At the hitch, our conveyor's belt doubles back and runs round a 102 pulley, then out up the incline. In front of that pulley is an open mouth between two belt runs, and the moving belt would draw hands and small parcels into it. Close it.

Datum: the pulley's axis, distances along the incline's bed. The two runs lie 50.8 above and below the axis, nearly parallel; from 101 ahead, the upper one curves away upward. The pulley is 914 long. The side walls' inner faces are 940 apart. Near the mouth these walls are cut away; there is sound wall, with a 6 mm plate behind it, from about 190 ahead. The piece is lowered in from above after the belt is on, and must come out again for belt changes. No gap to the belt may exceed 5. 300 a year.

The narrowest place to shut the mouth is just where the upper run begins to curve away, so the face stands 100 ahead of the axis. It is 92 high, which leaves just under 5 to each run. Both edges are folded back 25 toward the pulley; they stiffen the face over its 914 length and turn smooth bends to the belt. Behind them, about 36 remains to the pulley.

The walls are cut away beside the face, so the ends turn forward as ears and reach out to 217. There each takes two M6 screws, 202 ahead and 46 apart, into the plate behind the wall.

The piece is 939 over the ears, so it slides in between the walls with 0.5 at each end. It is 2 mm S235, laser-cut; the ears are folded first and then the two flanges between them.

The model, in OpenSCAD:

```openscad
// Hitch filler. A channel that shuts the mouth of the hitch, where the belt would draw goods and hands onto the pulley.
// Y points ahead along the incline's bed and Z square to it; the pulley's axis lies at y = -470, z = 0.

$fn = 96;
eps = 0.01;

CLEAR_6 = 6.6;
BED_X = 470;
FACE_L = 914;
EAR_EDGE = 15;
GUARD_T = 2;
GUARD_LIP = 25;
SIDE_PLAY = 0.5;  // at each end of what slides in across the frame, for coat and brake; its screws take this up
HITCH_FILLER_X = BED_X - SIDE_PLAY;
HITCH_FILLER_S = -370;  // the face, 100 ahead of the pulley's axis, within 5 of both runs of the belt
HITCH_FILLER_H = 92;
HITCH_FILLER_SCREW_S = -268;
HITCH_FILLER_SCREWS = 46;

face = HITCH_FILLER_S;
half = HITCH_FILLER_H / 2;
ear_half = half - 2.5 * GUARD_T;


// Area w wide and h high, from y = 0 up, with its lower corners rounded.
module trough(w, h, r) {
    hull() {
        for (x = [-1, 1] * (w / 2 - r))
            translate([x, r]) circle(r);
        translate([-w / 2, h - 1]) square([w, 1]);
    }
}


// Section of a sheet folded to a U, w and h over its outside; the inner radius is t.
module folded(w, h, t) {
    difference() {
        trough(w, h, 2 * t);
        translate([0, t]) trough(w - 2 * t, h - t + eps, t);
    }
}


// Outline of the ears in y and z, with their free corners rounded.
module ear_outline() {
    hull() {
        for (z = [-1, 1] * (ear_half - EAR_EDGE))
            translate([HITCH_FILLER_SCREW_S, z]) circle(EAR_EDGE);
        translate([face - GUARD_T - 1, -ear_half]) square([GUARD_T, 2 * ear_half]);
    }
}


module filler() {
    difference() {
        union() {
            // channel across the mouth, its lips turned back toward the pulley
            translate([0, face, 0])
                rotate([0, 90, 180])
                    linear_extrude(FACE_L, center = true)
                        folded(HITCH_FILLER_H, GUARD_LIP, GUARD_T);

            // web with an ear at each end
            intersection() {
                translate([0, face - GUARD_T, 0])
                    linear_extrude(HITCH_FILLER_H, center = true)
                        folded(2 * HITCH_FILLER_X, HITCH_FILLER_SCREW_S + EAR_EDGE - face + GUARD_T, GUARD_T);
                rotate([90, 0, 90])
                    linear_extrude(2 * BED_X, center = true)
                        ear_outline();
            }
        }

        // screw holes through both ears
        for (z = [-1, 1] * HITCH_FILLER_SCREWS / 2)
            translate([0, HITCH_FILLER_SCREW_S, z])
                rotate([0, 90, 0])
                    cylinder(h = 2 * BED_X, d = CLEAR_6, center = true);
    }
}


filler();
```
